A crawler's folding lifting handle swings forward and would come down on the leads in front of the electronics cover. This part must catch it. Datum: one M4 thread in the deck, with heights from the deck.

- The handle's crossbar arrives 18.5 mm ahead of the thread and must stop at a height of 36.5 mm.
- The cover's open mouth is 13.5 mm ahead. The underside of its roof is 37.5 mm high.
- Leads cross the deck under the landing place, up to 25 mm high.
- Free room on the deck: 10 mm behind the thread, 10 mm to one side and 13 mm to the other. A servo stand begins 23 mm ahead.
- A hand may press the handle down with 50 N.
- It gets wet. It should not catch the eye.
- Quantity: 200 a year.

The only fixing point is under the cover, and the landing place is outside it. The part therefore has to reach out between the roof and the leads. A Z of bent sheet does that: a foot on the deck, an upright 10 mm ahead of the screw and still under the roof, and a tongue that runs forward to 22 mm.

The tongue's top is at 36.5 mm, so it passes 1 mm below the roof and stands 8.5 mm out of the mouth. Its underside, at 34.5 mm, leaves the leads free.

I use 2 mm 5052-H32, laser-cut, bent and anodised black. At 18 mm wide it fits between its neighbours. A 50 N push acts 8.5 mm ahead of the upright and gives 50 x 8.5 / 12 = 35 MPa in the tongue, far below yield.

One 4.5 mm hole takes the screw. The free corners are rounded to 3 mm for the leads' sake.

CAD program (build123d, mm):

```python
"""Bail stop. Its screw is on z; its tongue reaches out under the housing's roof."""

from build123d import *

CLEAR = {2.5: 2.9, 3: 3.4, 4: 4.5, 5: 5.5, 6: 6.6}  # ISO 273 clearance holes
STOP_SCREW, STOP_W, STOP_T, STOP_H, STOP_WEB_X, STOP_TIP_X = (-75, -4), 18, 2, 36.5, -85, -97  # the bail lands on it, above the leads


def bent(section, plane):
    """The cut face of bent sheet; section is (corners of the middle line, thickness, inner radius)."""
    points, thickness, radius = section
    with BuildSketch(plane) as face:
        with BuildLine():
            FilletPolyline(*points, radius=radius + thickness / 2)
        trace(line_width=thickness)
    return face.sketch


BAIL_STOP = ([(6, STOP_T / 2), (STOP_WEB_X - STOP_SCREW[0], STOP_T / 2), (STOP_WEB_X - STOP_SCREW[0], STOP_H - STOP_T / 2),
              (STOP_TIP_X - STOP_SCREW[0], STOP_H - STOP_T / 2)], STOP_T, STOP_T)

with BuildPart() as stop:
    extrude(bent(BAIL_STOP, Plane.XZ), amount=STOP_W / 2, both=True)
    corners = stop.edges().filter_by(Axis.Z).group_by(Axis.X)
    fillet(corners[0] + corners[-1], 3)
    Hole(CLEAR[4] / 2)

result = stop.part
```
